Please design the bar that ties a quadcopter's two front motors together. Datum: midway between their axes, x sideways, y forward, z up from the motor pads' underside. The axes are at x ±82.

Each pad has a recess underneath, 3 mm high and open forward, from x 70 to 85.6. Its rear wall is at y 8.9, stepping back to y 4.4 from x 79.5 outward. An M3 motor screw passes at (82, 8). Slip-on guards limit the bar's ends to y 15 and z 6.

Two 8.6 mm collars stand at (±12.3, -3). A plate's nose lies under the middle, at z 0. The camera's lens is centred at y 2.2, z 17.5, and straight ahead mustn't see the bar within 55° below level. A crash puts 100 N along it. It lives outdoors, and we build 10,000 a year.

The view decides the shape. A straight bar with its front at y 15 would show 43° below level. I set the middle back 7.5 mm between x ±43, and its front edge then lies 66° down. Its rear face is at y 1.5, which clears the collars by 0.2 mm. The bends run out to x ±56 with 10 mm radii.

It is routed from 6 mm phenolic laminate, and is 6 mm wide, measured fore and aft. Each end is cut away from above to a 3 mm tongue that fills the recess, and widens round the M3 hole.

The tongue's root is the weakest section. With 100 N taken at the screw, direct pull gives 5.6 MPa, the 4 mm sideways offset 22 MPa and the 1.5 mm height offset 17 MPa. The sum is 45 MPa, under half of what common phenolic takes in bending.

The model, in CadQuery:

```python
"""Front brace."""

import cadquery as cq

SIDES = (1, -1)
M3_HOLE = 3.2
MOTOR_XY = 82
ARM_T = 6
BRACE_IN, BRACE_OUT, EDGE_CHAMFER = 9, 15, 0.5
CRANK, CRANK_IN_X, CRANK_OUT_X = 7.5, 43, 56
LAP_FROM, LAP_TO, LAP_T, LAP_PLAY = -12, 3.5, ARM_T / 2, 0.1
LAP_EYE = [(-7, BRACE_IN, 3), (-2.5, 4.5, 3), (LAP_TO, 4.5, 3.4)]
MOTOR_PCD = 16


def plate(corners, thickness):
    """A plate through corners (x, y, radius)."""
    body = cq.Workplane("XY").polyline([(x, y) for x, y, _ in corners]).close().extrude(thickness)
    for x, y, radius in corners:
        body = body.edges(cq.selectors.NearestToPointSelector((x, y, thickness / 2))).fillet(radius)
    return body


def about_y(half):
    return half + [(-x, *rest) for x, *rest in reversed(half)]


def brace_corners(crank):
    """About the line between two motors; +y is outward."""
    bends = [(CRANK_IN_X, -crank, 10), (CRANK_OUT_X, 0, 10)]
    inner = [(x, BRACE_IN + y, r) for x, y, r in bends] + [(MOTOR_XY + a, o, r) for a, o, r in LAP_EYE]
    outer = [(MOTOR_XY + LAP_TO, BRACE_OUT, 1)] + [(x, BRACE_OUT + y, r) for x, y, r in reversed(bends)]
    return about_y(inner + outer)


bar = plate(brace_corners(CRANK), ARM_T).faces(">Z").edges().chamfer(EDGE_CHAMFER)

laps = (
    cq.Workplane("XY", origin=(0, 0, LAP_T))
    .pushPoints([(s * (MOTOR_XY + LAP_FROM - LAP_PLAY + 10), BRACE_IN) for s in SIDES])
    .rect(20, 20)
    .extrude(ARM_T)
)
holes = (
    cq.Workplane("XY")
    .pushPoints([(s * MOTOR_XY, MOTOR_PCD / 2) for s in SIDES])
    .circle(M3_HOLE / 2)
    .extrude(ARM_T)
)

result = bar.cut(laps).cut(holes)
```
